- Guides one carbon brush of a DC motor and carries its current.
- Datum: the motor's axis; distances run outward along the brush.
- Commutator surface at 22 mm, turning.
- Brush: 12.5 × 8 mm with 0.6 mm corner chamfers. It slides inward by 15 mm as it wears, and must not twist.
- Contact disc, 14.6 mm across and 0.76 mm thick: its inner face sits at 55.5 mm and hands over the current.
- Screw plug M16 × 1 with a 14.6 mm nose, 2 mm long, entering from the outer end at 63 mm, where a flat seal also rests.
- Supply lead: a snap-on clip made for an 18 mm holder with a groove 3 mm wide and 16.8 mm across, centred at 31.5 mm.
- An insulating bush is moulded round it from 40 to 63 mm.
- Current: 7.1 A steady, 30 A peak, at 176 V.
- 6,000 a year.

Brass C360 conducts, machines quickly and lets the brush slide. The sleeve is turned and tapped from bar and its flat is milled, then its guide is broached.

The outside is 18 mm, to suit the lead's clip, and the inner end stops at 24 mm, 2 mm short of the commutator. The guide is 12.6 × 8.1 mm, so the brush has 0.1 mm of play each way.

At 55.5 mm the guide opens into a 15 mm bore. The step is the floor on which the disc seats. The M16 thread starts 1.6 mm above it, so the plug can clamp the disc before its thread runs out.

Two grooves, 16.8 mm across and 3 mm wide, are cut in the outside. The one from 30 to 33 mm takes the clip, and the one from 44 to 47 mm locks the bush lengthwise. A flat 7.3 mm from the sleeve's axis stops the bush from turning and sets the guide square in it. It leaves a 1 mm wall beside the brush.

The part in OpenSCAD (millimetres):

```openscad
// Brush sleeve.

$fn = 96;
eps = 0.01;

PITCH = 1;
BRUSH_W = 12.5;
BRUSH_T = 8;
BRUSH_EDGE = 0.6;
BRUSH_PLAY = 0.1;
SLEEVE_D = 18;
SLEEVE_FROM = 24;
SLEEVE_TO = 63;
SLEEVE_FLOOR = 55.5;
CAP_THREAD = 16;
SLEEVE_GROOVE_D = 16.8;  // for the lead's clip, and to hold the bush
SLEEVE_GROOVE_W = 3;
SLEEVE_GROOVES = [30, 44];
SLEEVE_FLAT = 7.3;  // faces -X; it sets the guide square in the bush's mould, and keys the bush
SLEEVE_FLAT_TO = 54.5;

SLEEVE_THREAD_FROM = SLEEVE_FLOOR + 1.6;

module ring(bore, outside, height) {
    linear_extrude(height)
        difference() {
            circle(d = outside);
            circle(d = bore);
        }
}

module rounded_rectangle(width, depth, r) {
    offset(r = r)
        square([width - 2 * r, depth - 2 * r], center = true);
}

// The sleeve's outside, with its flat and its grooves.
module sleeve_blank(grooves = SLEEVE_GROOVES) {
    difference() {
        translate([0, 0, SLEEVE_FROM])
            cylinder(d = SLEEVE_D, h = SLEEVE_TO - SLEEVE_FROM);
        translate([-SLEEVE_FLAT - SLEEVE_D, -SLEEVE_D / 2, SLEEVE_FROM - eps])
            cube([SLEEVE_D, SLEEVE_D, SLEEVE_FLAT_TO - SLEEVE_FROM + eps]);
        for (z = grooves)
            translate([0, 0, z])
                ring(SLEEVE_GROOVE_D, SLEEVE_D + 1, SLEEVE_GROOVE_W);
    }
}

module sleeve() {
    difference() {
        sleeve_blank();
        translate([0, 0, SLEEVE_FROM - eps])
            linear_extrude(SLEEVE_TO - SLEEVE_FROM + 2 * eps)
                rounded_rectangle(BRUSH_W + BRUSH_PLAY, BRUSH_T + BRUSH_PLAY, BRUSH_EDGE);
        translate([0, 0, SLEEVE_FLOOR])
            cylinder(d = CAP_THREAD - PITCH, h = SLEEVE_TO - SLEEVE_FLOOR + eps);
        translate([0, 0, SLEEVE_THREAD_FROM])
            cylinder(d = CAP_THREAD, h = SLEEVE_TO - SLEEVE_THREAD_FROM + eps);
    }
}

sleeve();
```
